Two connection boxes on a robot's base hold electrical terminals and a circuit board. Each has a flat screwed lid that must keep out dust and water jets (IP65).

Measured from the centre of the box's opening:
- Opening 111 × 145 mm, with a 9 mm radius in its corners.
- The rim's outside is 155 mm long. Across, it reaches 64.5 mm on the connector side and 67.5 mm on the other. The connector side is on the left in one box and on the right in the other.
- Four M4 lid screws at ±60 and ±69.5 mm. Round each stands a distance ring, 6 mm outside and 2 mm high, which sets the gap under the lid.
- The lid can press with 300 N in all before it bows.
- The lid comes off for service and must seal again.
- 800 a year.

The rings fix the gap at 2 mm, so the seal has to be soft and thicker than that. I use closed-cell foam 3 mm thick, squeezed by a third. At about 0.06 MPa over 4,300 mm² it needs 260 N, within what the lid can press.

It is a single frame, 132 × 155 mm outside, with a window of 111 × 145 mm. I centre it on the opening, ±66 mm across, so one gasket serves both hands of box. It then overhangs the connector side by 1.5 mm.

The long edges are 10.5 mm wide and the short ones 5 mm. The screw holes are 6 mm, to fit round the rings. A 12 mm radius in the window's corners leaves almost 4 mm of foam inside each hole; almost 3 mm of that lies on the rim and seals, and the rest overhangs the opening's corner. A steel-rule die cuts the outline, window and holes in one stroke, and is cheap enough for 800 a year.

The model, in CadQuery:

```python
"""Lid gasket. Drawn as cut: the lid squeezes it by a third, down to the distance rings, which takes 260 N."""

import cadquery as cq

BOX_SIZE = (135, 155, 95)
BOX_WALL = 5
GASKET = 3


def corners(wide, high):
    return tuple((a * wide / 2, b * high / 2) for a, b in ((1, 1), (-1, 1), (-1, -1), (1, -1)))


def oblong(wide, high, corner):
    return cq.Workplane("XY").rect(wide, high).extrude(GASKET).edges("|Z").fillet(corner)


LID_SCREWS = corners(BOX_SIZE[0] - 15, BOX_SIZE[1] - 16)
SOCKET_WALL = 12
GASKET_SIZE = (BOX_SIZE[0] - 3, BOX_SIZE[1], 7)
GASKET_WINDOW = (BOX_SIZE[0] - 2 * SOCKET_WALL, BOX_SIZE[1] - 2 * BOX_WALL, 12)
DISTANCE_RING = 6

gasket = (
    oblong(*GASKET_SIZE)
    .cut(oblong(*GASKET_WINDOW))
    .cut(cq.Workplane("XY").pushPoints(LID_SCREWS).circle(DISTANCE_RING / 2).extrude(GASKET))
)

result = gasket
```
